- Turns a micro servo's rotation into the closing of a gripper's two fingers.
- Datum: the servo's axis, on the servo's face.
- Two steel racks, module 0.6 and 20°, run on opposite sides with their pitch lines 3.6 from the axis. They are 2 thick, from 1.7 to 3.7 above the datum.
- The servo's output is a 2.5 mm square, from 0.7 to 3.5 above the datum. It stands on a Ø3.8 shoulder, which carries the part.
- The housing leaves a Ø8.8 hole round the part.
- Torque: 0.1 N m rated, 0.3 at stall. Each rack travels 28 mm.
- No lubricant near medicine cups.
- 50 a year.

Pitch lines 3.6 from the axis at module 0.6 give 12 teeth. The tips reach Ø8.4, which leaves 0.2 in the housing. A stroke of 28 takes 28 / (2π × 3.6) = 1.24 turns.

I choose C360 brass: it runs dry against steel racks, and it turns, broaches and hobs cleanly at this size. The teeth are hobbed along a turned blank, which suits 50 a year.

At stall each rack takes 0.3 / 0.0036 / 2 = 42 N while both fingers press. When one finger alone meets something, its rack takes all 83 N. On 2 mm of rack the tooth's root then sees about 83 / (2 × 0.6 × 0.245) = 282 MPa, only just within half-hard brass, which yields at about 310. At the rated torque it is a third of that.

The pinion is 3 wide, from 0.7 to 3.7. It covers the racks' full thickness and the servo's square, and stays off the servo's face. The bore is a 2.55 square with a Ø2.6 pilot. At its corners 1 mm of metal is left under the teeth.

CAD program (CadQuery, mm):

```python
"""Grip pinion. z = 0 is its underside, 0.7 above the servo's face."""

import math
import cadquery as cq

PINION_MODULE = 0.6
PINION_TEETH = 12


def involute(module, teeth, backlash, root):
    """Half a tooth about +x, as points from its foot to its tip."""
    pitch_r = module * teeth / 2
    base = pitch_r * math.cos(math.radians(20))
    roll = lambda r: math.tan(a := math.acos(min(base / r, 1))) - a
    half = (math.pi * module / 2 - backlash) / (2 * pitch_r) + roll(pitch_r)
    low = max(base, pitch_r - root * module)
    radii = [pitch_r - root * module] * (low == base) + [low + (pitch_r + module - low) * k / 4 for k in range(5)]
    return [(r * math.cos(half - roll(r)), r * math.sin(half - roll(r))) for r in radii]


def gear_outline(module, teeth, backlash):
    flank = involute(module, teeth, backlash, 1.25)

    def turn(p, side, k):
        a = 2 * math.pi * k / teeth
        x, y = p[0], side * p[1]
        return (x * math.cos(a) - y * math.sin(a), x * math.sin(a) + y * math.cos(a))

    outline = cq.Workplane("XY")
    for k in range(teeth):
        rise = [turn(p, -1, k) for p in flank]
        fall = [turn(p, 1, k) for p in flank]
        outline = outline.lineTo(*rise[0]) if k else outline.moveTo(*rise[0])
        if len(flank) > 5:
            outline = outline.lineTo(*rise[1])
        outline = outline.threePointArc(rise[-3], rise[-1]).lineTo(*fall[-1]).threePointArc(fall[-3], fall[-5])
        if len(flank) > 5:
            outline = outline.lineTo(*fall[0])
    return outline.close()


PINION_W = 3
PINION_SQUARE = 2.55
PINION_PILOT = 2.6
PINION_BACKLASH = 0.05

pilot = cq.Workplane("XY").circle(PINION_PILOT / 2).extrude(PINION_W)
square = cq.Workplane("XY").rect(PINION_SQUARE, PINION_SQUARE).extrude(PINION_W)  # takes the servo's square output

result = (
    gear_outline(PINION_MODULE, PINION_TEETH, PINION_BACKLASH)
    .extrude(PINION_W)
    .cut(pilot)
    .cut(square)
)
```
